- End stop of a robot's vertical slide. Two posts stand on a fixed plate; a third, on the slide, wears a rubber sleeve and runs between them.
- The plate and the slide's back face each other 16 mm apart; posts stand out from both.
- Seats: M6 threads, 10 mm right through the plate, 11 mm deep in the slide.
- Sleeve: 10 mm bore, 10 mm long.
- Load: a 3.4 kg slide at 0.25 m/s, or a stalled motor. Allow 250 N sideways, 10 mm above the seat.
- Must be tightened firmly with a simple hand tool.
- 1,500 a year; indoors, dry.

A short stud loaded in bending wants steel, and three a robot want a quick lathe job, so it is free-cutting steel, turned and zinc-plated.

The body is 10 mm across to suit the sleeve, and 14 mm high. In the 16 mm gap that leaves 2 mm to the facing part, while fixed and moving posts overlap well. The M6 stud is 9 mm long and stays inside both seats.

The weakest place is the relief under the shoulder, 4.6 mm across. It runs 2 mm below the seat. If its lower end took the whole moment, 250 N x 12 mm / 9.6 mm³ = 310 MPa, below the roughly 400 MPa at which drawn bar yields. The tightened shoulder carries part of it.

A 4 mm cross hole, 4.5 mm above the seat, takes a tommy bar, so the round body needs no flats. To keep the shoulder seated under 250 N the stud needs about 1.5 kN of tension, or 1.8 N m. A 2.5 mm hole would be too small: a 2.4 mm bar pushed at one end would bend, at 1,800 N mm / 1.36 mm³ = 1,300 MPa. A 3.9 mm bar sees 1,800 N mm / 5.82 mm³ = 310 MPa.

The part in FreeCAD (millimetres):

```python
"""Stop post."""

import FreeCAD as App
import Part
from FreeCAD import Vector

PITCH = {3: 0.5, 4: 0.7, 5: 0.8, 6: 1.0, 8: 1.25}  # ISO metric coarse
POST_D = 10
POST_H = 14
POST_PIN_D = 4  # for a 3.9 mm bar; a thinner one bends before the post is tight
POST_PIN_Z = 4.5
STOP_STUD = (6, 9)


def turned(corners):
    """Revolves (radius, z) corners about z."""
    points = [Vector(r, 0, z) for r, z in corners]
    face = Part.Face(Part.makePolygon(points + points[:1]))
    return face.revolve(Vector(0, 0, 0), Vector(0, 0, 1), 360)


def stud(m, length):
    """Corners of a male thread below z = 0, with its lead-in and relief."""
    root = round(m / 2 - 0.7 * PITCH[m], 1)
    return [(0, -length), (root, -length), (m / 2, -length + m / 2 - root), (m / 2, -2), (root, -2), (root, 0)]


def screw_post(thread):
    body = turned([*stud(*thread), (POST_D / 2, 0), (POST_D / 2, POST_H - 0.5), (POST_D / 2 - 0.5, POST_H), (0, POST_H)])
    pin = Part.makeCylinder(POST_PIN_D / 2, 2 * POST_D, Vector(0, -POST_D, POST_PIN_Z), Vector(0, 1, 0))
    return body.cut(pin)  # for a tommy bar


result = screw_post(STOP_STUD)
Part.show(result)
```
